At each corner of a welded aluminium frame, a wall joins two beams to a machined joint unit that no weld may touch. Positions: X from the wall's middle, Z up from the joints' axes.

On the outer face, four blocks 38 mm wide stand at X ±19 and ±379, each with M12 threads at Z 90, 35 and −19. Between each block and the wall lies a 2 mm shim, peeled to the gap that welding has left. The screws go in from the frame's side, with 30 mm washers, and are tightened to 40 kN. Welded to the inner face, left and right: a box beam with 4 mm walls, X 117 to 255, Z 10 to 110, which must stay vented into the corner, and 5 mm sheet under it, X 7 to 374.

Each leg brings 40 kN at peak into two of the blocks. Fifteen walls a year; welding will pull the frame by some tenths.

The wall gets welded, so I choose 5052-H32 sheet, which welds well, and have it laser cut with its two openings. The twelve 13.5 mm screw holes are drilled after welding, so the pull of the welds does not shift them against the blocks.

It is 796 mm wide, flush with the outer blocks, and runs from Z −35 to 110, level with the beams' tops. The lower edge follows from the lowest screws: their 30 mm washers reach Z −34 and still lie wholly on the wall.

The wall is 15 mm thick. Under a washer, 40 kN over 564 mm² makes 71 MPa, which the metal bears even where welding has softened it.

The two vents are 106 × 70 mm with 12 mm corners, at X ±186 and Z 60. They stay inside each beam's hollow, so the beam's own walls meet solid metal all round for the weld.

CAD program (build123d, mm):

```python
"""Corner wall, drawn flat: Y is the height above the joints' axes (the brief's Z), and Z runs outward from the inner face."""

import math
from typing import NamedTuple
from build123d import *

DOWN = (0, 0, -1)
SIDES = (-1, 1)
PITCH = {4: 0.7, 6: 1, 8: 1.25, 10: 1.5, 12: 1.75, 16: 2}  # ISO 261 coarse
CLEAR = {4: 4.5, 6: 6.6, 8: 9, 10: 11, 12: 13.5}  # ISO 273 medium


class Holes(NamedTuple):
    """Equal holes: their mouths, the way into the metal, diameter and depth."""
    at: list
    way: tuple
    d: float
    depth: float
    kind: str = "plain"  # plain, tapped, or fit (H7)
    through: bool = False
    seat: tuple = ()  # counterbore: diameter, depth
    pitch: float = 0  # of a fine thread


SIN60 = math.sin(math.radians(60))


def beside(r, u):
    """How far to the side of a corner's axis, at r along it, lies the line that is u from the middle along the next side."""
    return (u - r / 2) / SIN60


PILLOW_T = 38
PILLOW_IN = 715
CORNER_HALF = 398
PILLOW_AT = (PILLOW_T / 2, CORNER_HALF - PILLOW_T / 2)
WINDOW_R = 12
WALL_T = 15
WALL_LOW = -35
WALL_SHIM_T = 2
ROOF_Z = 110
WALL_R = PILLOW_IN - WALL_SHIM_T - WALL_T
WALL_VENT = (106, 70)  # into each beam
BEAM_U = 510
BEAM_H = 100
TIE_Z = 35
WALL_SCREWS = (90, TIE_Z, -19)
WALL_HOLES = Holes([(s * t, z, WALL_T) for s in SIDES for t in PILLOW_AT for z in WALL_SCREWS], DOWN, CLEAR[12], WALL_T, through=True)


def drill(*patterns):
    """Cuts holes into the piece that is being built. A blind thread has its core hole three pitches deeper."""
    for holes in patterns:
        pitch = holes.pitch or PITCH.get(holes.d)
        cuts = [(holes.d, holes.depth), *([holes.seat] if holes.seat else [])]
        if holes.kind == "tapped" and not holes.through:
            cuts.append((holes.d - pitch, holes.depth + 3 * pitch))
        with Locations(*[Plane(point, z_dir=holes.way) for point in holes.at]):
            for d, depth in cuts:
                Cylinder(d / 2, depth, align=ON_FACE, mode=Mode.SUBTRACT)


ON_FACE = (Align.CENTER, Align.CENTER, Align.MIN)


def window(size, *middles):
    with BuildSketch() as sketch, Locations(*middles):
        RectangleRounded(*size, WINDOW_R)
    return sketch.sketch


def wall_outline():
    with BuildSketch() as sketch:
        with Locations((0, WALL_LOW)):
            Rectangle(2 * CORNER_HALF, ROOF_Z - WALL_LOW, align=(Align.CENTER, Align.MIN))
        add(window(WALL_VENT, *[(s * beside(WALL_R, BEAM_U), ROOF_Z - BEAM_H / 2) for s in SIDES]), mode=Mode.SUBTRACT)
    return sketch.sketch


with BuildPart() as wall:
    extrude(wall_outline(), WALL_T)
    drill(WALL_HOLES)

result = wall.part
```
